Two short stairs lead from a landing down to the deck of our gantry. I need the side piece that carries the steps, one on each side of each stair.

Take the deck floor at the face of the stair's foot post as zero. The landing's bearer has its face 670 mm away and its top at 876 mm; it is 80 mm high. There are three steps, each 240 mm deep and 40 mm high. Their front edges are at 10, 230 and 450 mm and their tops at 220, 440 and 660 mm. Allow for two people on the middle step, 3 kN, all on one side. Steps, bearer and floor are mild steel, and the stair is never taken apart. 480 a year.

The steps rise 220 for every 220 forward, so the piece runs at 45°. I cut it from 6 mm S235 plate as one flat shape, which works for left and right alike.

Covering the ends of the steps takes a band about 200 mm wide. The upper edge runs 25 mm above each step's front corner, and the band is 293 mm wide, so the two lower steps can be welded all along their ends. The top one reaches back to 690 mm, 20 mm past the head of this piece, and is welded along the other 220 mm. That is ample: with a throat of 2 mm, the weld bears 3,000 / (220 x 2) = 7 MPa. Strength then comes free: 3,000 x 670 / 4 / (6 x 293² / 6) = 6 MPa.

The foot is cut level and stands on the floor over 180 mm. The head is cut upright at 670 mm and its top is level at 876, so it meets the bearer over the full 80 mm. The edges are broken by 0.3 mm, since hands brush along them.

The model, in build123d:

```python
"""Stringer."""

import math
from build123d import *

REAMER_STOP = 0.5  # short of the drill's cone
EDGE_BREAK = 0.3  # on the cut edges that hands and cables meet, where a piece is too large to tumble
RAILING_TUBE = (40, 2.5)
LANDING_SHEET = 4
STEP = 220
STEPS = 4
STRINGER_T = 6
STAIR_FOOT = -690


def outline(*points):
    """A sketch through corners (x, y) or (x, y, radius)."""
    edges, ends = [], []
    for a, b, c in zip(points[-1:] + points[:-1], points, points[1:] + points[:1]):
        p = Vector(*b[:2])
        u, v = (Vector(*a[:2]) - p).normalized(), (Vector(*c[:2]) - p).normalized()
        if len(b) > 2 and b[2]:
            half = math.acos(u.dot(v)) / 2
            ends.append((p + u * (b[2] / math.tan(half)), p + (u + v).normalized() * (b[2] / math.sin(half) - b[2]), p + v * (b[2] / math.tan(half))))
            edges.append(Edge.make_three_point_arc(*ends[-1]))
        else:
            ends.append((p, p, p))
    return closed(edges + [Edge.make_line(a[2], b[0]) for a, b in zip(ends, ends[1:] + ends[:1])])


def closed(edges):
    sketch = Face(Wire(edges))
    return sketch if sketch.normal_at().Z > 0 else Face(Wire([edge.reversed(reconstruct=True) for edge in edges[::-1]]))


def prism(sketch, z0, z1, plane=Plane.XY, mode=Mode.ADD, taper=0.0, edge=0.0):
    """Extrudes a sketch from z0 to z1 over a plane; with taper it narrows toward z1, where its edge may be rounded."""
    if not taper:
        extrude(plane.offset(z0) * sketch, amount=z1 - z0, dir=plane.z_dir, mode=mode)
        return
    with BuildPart() as tapered:
        extrude(sketch, amount=abs(z1 - z0), taper=taper)
        if edge:
            fillet(tapered.faces().sort_by(Axis.Z)[-1].edges(), edge)
        if z1 < z0:
            mirror(about=Plane.XY, mode=Mode.REPLACE)
    add(plane.offset(z0) * tapered.part, mode=mode)


def turned(profile, plane=Plane.XY, mode=Mode.ADD):
    """Revolves a profile (radius, z[, corner radius]) about the plane's normal."""
    side = Plane(plane.origin, x_dir=plane.x_dir, z_dir=-plane.y_dir)
    revolve(side * outline(*profile), Axis(plane.origin, plane.z_dir), mode=mode)


def sunk(profile, plane, points):
    """The same turned hole at each point of a plane."""
    with BuildPart() as tool:
        turned(profile)
    with Locations(*(plane.location * Pos(*p) for p in points)):
        add(tool.part, mode=Mode.SUBTRACT)


def holes(plane, points, d, depth, above=0.0):
    sunk([(0, above), (d / 2, above), (d / 2, -depth), (0, -depth)], plane, points)


def threaded(plane, points, m, depth, pitch=None):
    """Threads that go right through; pitch, if they are fine."""
    sunk([(0, 0), (m / 2, 0), (m / 2, -depth), (0, -depth)], plane, points)


def reamed(plane, points, d, depth):
    """H7 holes with a lead-in; the drill goes on under them."""
    drill, end = d / 2 - 0.1, depth + REAMER_STOP
    sunk([(0, 0), (d / 2 + 0.3, 0), (d / 2, -0.3), (d / 2, -depth), (drill, -depth), (drill, -end), (0, -end - drill * math.tan(math.radians(20)))], plane, points)


def top(z):
    return Plane.XY.offset(z)


def plate(sketch, t, *patterns):
    """A flat piece with its patterns of holes (points, diameter[, kind])."""
    with BuildPart() as flat:
        prism(sketch, 0, t)
        for points, d, *kind in patterns:
            {"tapped": threaded, "reamed": reamed, "plain": holes}[kind[0] if kind else "plain"](top(t), points, d, t)
    return flat.part


def deburred(blank):
    """A plate, or a section along z, with the cut edges of both faces broken; of its round holes, those that a hand goes into."""
    with BuildPart() as piece:
        add(blank)
        first, *_, last = piece.faces().filter_by(Plane.XY).sort_by(Axis.Z)
        chamfer([edge for edge in first.edges() + last.edges() if not edge.is_closed or edge.radius > 50], EDGE_BREAK)
    return piece.part


POST = RAILING_TUBE[0]

run, rise = -STAIR_FOOT - POST / 2, STEPS * STEP - LANDING_SHEET

result = deburred(plate(outline((0, 0), (180, 0), (run, run - 180), (run, rise), (rise - 235, rise), (0, 235)), STRINGER_T))
```
